- Sets the height of a flat inductive sensor that finds the home position of a sliding carriage.
- Datum: the carriage's flat underside, z = 0.
- The sensor is 16 × 38 mm and 7 mm thick. It looks down and sees metal up to 5 mm away.
- Its target, a metal tongue, passes with its top at z = −17. A running gap of 2 mm is wanted.
- Two M3 screws come down through the carriage into the sensor, at (−3.5, 14.5) and (3.5, −14.5) mm from its centre.
- Load: the sensor's 8 g, at carriage speeds up to 0.5 m/s.
- Cleanroom, 20 to 25 °C.
- 300 a year.

From carriage to target there are 17 mm. The sensor takes 7 and the gap 2, so the pad is 8 mm thick.

I cut it from acetal sheet. A plastic pad does not disturb the sensor's field, and with 8 g to carry, strength decides nothing. A laser cuts the outline, and the two holes are drilled so that they are round and square to the face.

At 18 × 40 mm the pad stands 1 mm proud of the sensor all round and supports the whole of its back. The corners are rounded to 2 mm. The holes are 3.4 mm, free for M3, so the screws clamp carriage, pad and sensor together and the pad needs no thread of its own.

The model, in build123d:

```python
"""Sensor pad. Here z = 0 is its lower face, on the sensor; the carriage's underside lies at z = 8."""

from math import hypot
from build123d import *

def both(size):
    return (-size, size)


CLEAR = {3: 3.4, 4: 4.5, 5: 5.5, 6: 6.6}
PANEL_SENSOR_HOLES = [(-3.5, 14.5), (3.5, -14.5)]
HOME_PAD_T = 8
UP = (0, 0, 1)
FAR = (0, 1, 0)
AHEAD = (1, 0, 0)
ADD, CUT, CENTRE = Mode.ADD, Mode.SUBTRACT, [(0, 0)]


def outline(points):
    """A polygon; a third number rounds that corner."""
    with BuildSketch() as sketch:
        Polygon(*[p[:2] for p in points], align=None)
        for u, v, radius in (p for p in points if len(p) > 2 and p[2]):
            fillet(min(sketch.vertices(), key=lambda c: hypot(c.X - u, c.Y - v)), radius)
    return sketch.sketch


def oblong(u0, u1, v0, v1, radius=0):
    return outline([(u0, v0, radius), (u1, v0, radius), (u1, v1, radius), (u0, v1, radius)])


def discs(diameter, points):
    with BuildSketch() as sketch:
        with Locations(*points):
            Circle(diameter / 2)
    return sketch.sketch


def across(axis, at):
    return {"X": Plane.YZ.offset(at), "Y": Plane.XZ.offset(-at), "Z": Plane.XY.offset(at)}[axis]


def pad(sketch, start, end, axis="Z", mode=ADD):
    """Extrudes a sketch between two places on an axis."""
    extrude(across(axis, min(start, end)) * sketch, abs(end - start), dir={"X": AHEAD, "Y": FAR, "Z": UP}[axis], mode=mode)


def pocket(sketch, start, end, axis="Z"):
    pad(sketch, start, end, axis, CUT)


def drill(diameter, start, end, points=CENTRE, axis="Z"):
    pocket(discs(diameter, points), start, end, axis)


with BuildPart() as part:
    pad(oblong(*both(9), *both(20), 2), 0, HOME_PAD_T)
    drill(CLEAR[3], 0, HOME_PAD_T, PANEL_SENSOR_HOLES)

result = part.part
```
